Job: hold the forward-looking camera of a racing drone on the body axis, and tie the tops of two plates together. Datum: the height of the plates' screw holes, z = 0.

- The plates' inner faces are 42 mm apart, at y = ±21. Each has two 3.4 mm holes at x = ±4.5 and ends at z = 4.5.
- The camera is 19 mm square with its back at z = 11.6. It has M2 threads in its ±Y sides at z = 17.6, and weighs 9 g. A four-wire plug enters its back and needs 7 mm.
- The nose shell has four ribs at 45 degrees to X and Y, ending 26.3 mm from the axis, from z = −3.5 upward. In a knock they must meet the cradle, never the lens.

The camera's aim mustn't drift with vibration. Dry air, up to 35 °C outside. 300 a year.

Two screws alone would let the camera tilt about their line. So its back stands on two seats, between fences with 0.15 mm of play a side, and the M2 screws through two 3 mm cheeks only clamp it. The cheeks stand 19.3 mm apart: at 19 mm they would leave the camera no play, and a print that comes out 0.2 mm tight would hold it off its seats. The screws draw them in by 0.15 mm each.

Below sits a base 9 mm high. Its rim has a radius of 26 mm, cut flat at y = ±21 to fit between the plates. The nose ribs find the round parts after 0.3 mm, so a sideways knock on the nose goes into the base and not the lens. A head-on knock still lands on the lens, which stands 2.5 mm proud of its bezel. A chamfer on the rim helps the nose over it.

Four heat-set M3 inserts go into the flat sides, since plain threads in nylon would wear. The base is opened out beside and under the camera, which saves weight and gives the plug its room; a gap in each cheek passes the lead.

PA12 powder printing makes cheeks, fences and side holes in one piece without supports.

The part in build123d (millimetres):

```python
"""Camera cradle. Its rim centres the nose; the camera's back stands on two seats, between fences that set its aim.
Here z = 0 is the underside of the base, 4.5 mm below the plates' screw holes."""

from build123d import *

BODY_R = 47.5
NOSE = [(BODY_R, 171), (46.5, 191), (42.7, 206), (36.8, 220), (28.4, 233), (20.4, 242), (11.5, 249.6)]  # radius, height
NOSE_TOP = NOSE[-1][1]
TIP_H = 9
PILOT_R = 26
M2_CLEAR = 2.4
INSERT_HOLE = (2, 6.5)
DECK_Z = 48
PLATE_T = 3
DECK_TOP = DECK_Z + PLATE_T
PLATE_H = 172
PACK = (50, 38, 105)
PAD_T = 2
BAY = PACK[1] / 2 + PAD_T
CAMERA_W = 19
CAMERA_H = 12
LENS_H = 16.5
CAMERA_Z = NOSE_TOP + TIP_H - LENS_H - CAMERA_H
CRADLE_H, CRADLE_SCREW_X, CRADLE_RIM, CHEEK_T, CHEEK_W = 9, 4.5, 2.5, 3, 12
CAMERA_PLAY, FENCE_T, FENCE_H, CHEEK_WAY = 0.15, 1.8, 2.5, (7, 4.5)
CRADLE_Z = DECK_TOP + PLATE_H - CRADLE_H
CAMERA_SCREW_Z = CAMERA_Z + CAMERA_H / 2


def ridge(points, width):
    """An outline of (x, z) points, drawn out to a width along Y."""
    with BuildPart() as body:
        with BuildSketch(Plane.XZ):
            Polygon(*points, align=None)
        extrude(amount=width / 2, both=True)
    return body.part


cheek_h, seat_h, fence = CAMERA_SCREW_Z - CRADLE_Z, CAMERA_Z - CRADLE_Z, CAMERA_W / 2 + CAMERA_PLAY
with BuildSketch() as inside:
    Circle(PILOT_R - CRADLE_RIM)
    Rectangle(2 * PILOT_R, 2 * (BAY - CRADLE_RIM), mode=Mode.INTERSECT)
    Rectangle(2 * (fence + FENCE_T), 2 * BAY, mode=Mode.SUBTRACT)
with BuildPart() as cradle:
    with BuildSketch():
        Circle(PILOT_R)
        Rectangle(2 * PILOT_R, 2 * BAY, mode=Mode.INTERSECT)
    extrude(amount=CRADLE_H)
    chamfer(cradle.edges().group_by(Axis.Z)[-1], 0.8)
    extrude(inside.sketch, amount=CRADLE_H, dir=(0, 0, 1), mode=Mode.SUBTRACT)
    with PolarLocations(0, 2):
        add(ridge([(CHEEK_W / 2, 0), (fence + FENCE_T, 0), (fence + FENCE_T, seat_h + FENCE_H), (fence + 0.6, seat_h + FENCE_H),
                   (fence, seat_h + FENCE_H - 0.6), (fence, seat_h), (CHEEK_W / 2, seat_h)], 2 * (fence + CHEEK_T)))
    for side in (-1, 1):
        with BuildSketch(Plane.XZ.offset(side * fence)):  # the same play as at the fences; the screws draw the cheeks in
            Rectangle(CHEEK_W, cheek_h, align=(Align.CENTER, Align.MIN))
            with Locations((0, cheek_h)):
                Circle(CHEEK_W / 2)
                Circle(M2_CLEAR / 2, mode=Mode.SUBTRACT)
            with Locations((0, CRADLE_H)):  # way for the camera's lead
                Rectangle(*CHEEK_WAY, align=(Align.CENTER, Align.MIN), mode=Mode.SUBTRACT)
        extrude(amount=side * CHEEK_T)
    with PolarLocations(0, 2), Locations(Plane.XZ.offset(BAY)), Locations((0, CRADLE_H / 2)), GridLocations(2 * CRADLE_SCREW_X, 1, 2, 1):
        Hole(*INSERT_HOLE)
    with BuildSketch():
        RectangleRounded(CHEEK_W, 16, 3)
    extrude(amount=CRADLE_H, mode=Mode.SUBTRACT)

result = cradle.part
```
